Design the propeller for a small camera drone's two anticlockwise motors: 0.65 N in a hover at about 6,100 rpm, 1.8 N at 10,200 rpm, changed by hand without tools. Heights are from the motor's top face, a 1 mm plate round a 2 mm shaft that stands 8.1 mm high. Two opposite slots at 4.35 to 6.3 mm radius run over 84 degrees; for 26 of these they open inward to 3.05 mm to let in a hook, which after a 45 degree twist rises into a pocket 0.4 mm deep under the plate. The windings begin 3.4 mm below the top face. A spring of 5.7 mm outside and 4.8 mm inside diameter, 3.8 mm long when fitted, lifts the propeller and must stay in it when it is removed. The clockwise motors' openings are 38 degrees wide but start at 3.65 mm radius, and must refuse this propeller. A cap with an 8.9 mm spigot closes the hub. The next rotor's axis is 154.6 mm away, and a folded arm passes 8.4 mm above the plate. Yearly need: 80,000.

The larger the disc, the less power a hover takes, so I use 152 mm, nearly the most that keeps this disc from overlapping the next rotor's. Hub, two blades and hooks are one moulding in glass-filled nylon, since a blade must stay thin and stiff.

Seen from above the blade is widest, 17.9 mm, at 24 mm radius, with a blade angle of 16 degrees falling to 9 at the tip. Where it leaves the hub it is 7.5 mm wide and 2.1 mm thick; 0.9 N acting some 47 mm further out bends it to about 12 MPa. The edges stay at least 0.6 mm thick so that they fill.

Two claws 22 degrees wide reach 2 mm down and hook inward to 3.2 mm radius. They enter this motor but meet solid plate on the other. Windows through the hub's web above each hook let the mould's halves form it without slides. A 5 mm seat under the web grips the spring's end coil.

The part in CadQuery (millimetres):

```python
"""Anticlockwise propeller."""

import math
import cadquery as cq

DRAFT = 0.6  # degrees; the short walls of the hub and claws have none, and only the windows lean
SHUT_OFF = 6  # times the draft, on notches and windows where the mould's halves slide shut
BELL_PLATE = 1
BLADE_ROWS = [
    (3, 3.7, 3.6, 4.0, 8, 2.1), (5.5, 3.9, 3.6, 4.1, 9, 2.1), (8, 4.2, 3.7, 4.4, 11, 2.1), (11, 4.9, 4.9, 4.9, 13, 1.9),
    (14, 5.5, 7.6, 5.4, 15, 1.7), (17, 6.0, 9.9, 5.7, 16, 1.5), (20, 6.3, 11.0, 5.9, 16, 1.4), (24, 6.6, 11.3, 6.0, 16, 1.35),
    (30, 6.7, 10.6, 6.1, 16, 1.3), (38, 6.6, 9.2, 6.2, 15, 1.2), (47, 6.2, 7.7, 6.4, 14, 1.15), (56, 5.5, 6.4, 6.6, 12, 1.1),
    (65, 4.7, 5.1, 6.8, 11, 1.05), (71, 4.1, 4.3, 6.9, 10, 1.0), (74, 3.8, 3.9, 7.0, 9, 1.0), (75.4, 3.3, 3.4, 7.0, 9, 1.0), (76, 2.4, 2.5, 7.0, 9, 1.0),
]
BLADE_LAND = 0.6  # edges thick enough to fill
HUB_D = 11.2
HUB_BORE = 9
HUB_FROM = 0.8
HUB_TOP = 6.7
HUB_HOLE = 2.05
HUB_WEB = (3.8, 5.6)
CLAW_AT = 48
CLAW_DEPTH = 2
CLAWS = (22, 3.2)  # span and hook's radius
SPRING_GRIP = (5, 0.6)
HOOK_SEAT = 0.4  # the hooks rise this far into pockets under the bell's top


def lean(height):
    """How far a drafted wall leans over a height."""
    return height * math.tan(math.radians(DRAFT))


def about_axis(part, angle):
    return part.rotate((0, 0, 0), (0, 0, 1), angle)


def turned(profile, start=0, span=360):
    """A profile of corners (radius, z) turned about z."""
    return about_axis(cq.Workplane("XZ").polyline(profile).close().revolve(span, (0, 0, 0), (0, 1, 0)), start)


def blade_lines(r, lead, trail, z, angle, thick):
    """Leading edge, middle and trailing edge on the camber line of one row."""
    at = lambda y, camber: cq.Vector(y, z + y * math.tan(math.radians(angle)) + camber, 0)
    camber = 0.045 * (lead + trail) * min(1, r / 16)
    return at(lead, -camber / 2), at((lead - trail) / 2, camber / 2), at(-trail, -camber / 2)


def arch(start, middle, end):
    return [start, middle * 2 - (start + end) * 0.5, end]


def blade():
    def section(row):
        lead, middle, trail = blade_lines(*row)
        land, crown = cq.Vector(0, max(BLADE_LAND, row[5] - 1.1) / 2, 0), cq.Vector(0, row[5] / 2, 0)
        foot = trail - land
        return (
            cq.Workplane("YZ", origin=(row[0], 0, 0))
            .bezier(arch(lead + land, middle + crown, trail + land))
            .lineTo(foot.x, foot.y)
            .bezier(arch(foot, middle - crown, lead - land))
            .close()
            .val()
        )

    return cq.Workplane(obj=cq.Solid.makeLoft([section(row) for row in BLADE_ROWS]))


def hub_window():
    """Over each hook, through the hub's web. It widens upward, so that the mould's halves shut on a taper."""
    (span, hook), foot, top = CLAWS, HOOK_SEAT - BELL_PLATE, HUB_WEB[1] + 0.1
    flare = lean(SHUT_OFF * (top - foot))

    def flank(side, angle):
        """All that lies on one side of a leaning wall that points at the axis."""
        profile = [(0, foot), (side * 5, foot), (side * 5, top), (-side * flare, top)]
        return about_axis(cq.Workplane("YZ").polyline(profile).close().extrude(8), angle)

    ring = turned([(hook - 0.02, foot), (HUB_BORE / 2, foot), (HUB_BORE / 2, top), (hook - 0.02 - flare, top)])
    return ring.intersect(flank(1, CLAW_AT - span / 2 - 0.5)).intersect(flank(-1, CLAW_AT + span / 2 + 0.5))


def propeller():
    """One piece: pressed down against its spring and twisted, it hooks under the bell's top, and the spring lifts the hooks into their pockets."""
    bore, r, (under, over), (span, hook), (seat, grip) = HUB_BORE / 2, HUB_D / 2, HUB_WEB, CLAWS, SPRING_GRIP
    one = blade()
    blades = one.union(about_axis(one, 180)).cut(cq.Workplane("XY").circle((HUB_D - 1) / 2).extrude(HUB_TOP))

    rotor = turned([
        (HUB_HOLE / 2, HUB_FROM + 0.3), (HUB_HOLE / 2 + 0.3, HUB_FROM), (2.15, HUB_FROM), (2.15, under - grip - 0.4),
        (seat / 2, under - grip), (seat / 2, under), (bore, under), (bore, HUB_FROM), (r, HUB_FROM),
        (r, HUB_TOP), (bore, HUB_TOP), (bore, over), (HUB_HOLE / 2, over),
    ])
    rotor = rotor.cut(cq.Workplane("XY", origin=(0, 0, HUB_TOP - 1)).rect(14, 5.2).extrude(2))

    # claws, and the windows through which their hooks are moulded
    window = hub_window()
    claw = turned([
        (bore, HUB_FROM), (r, HUB_FROM), (r, -CLAW_DEPTH), (hook, -CLAW_DEPTH),
        (hook, HOOK_SEAT - BELL_PLATE), (bore, HOOK_SEAT - BELL_PLATE),
    ], CLAW_AT - span / 2, span)
    for angle in (0, 180):
        rotor = rotor.cut(about_axis(window, angle))
    for angle in (0, 180):
        rotor = rotor.union(about_axis(claw, angle))
    return rotor.union(blades)


result = propeller()
```
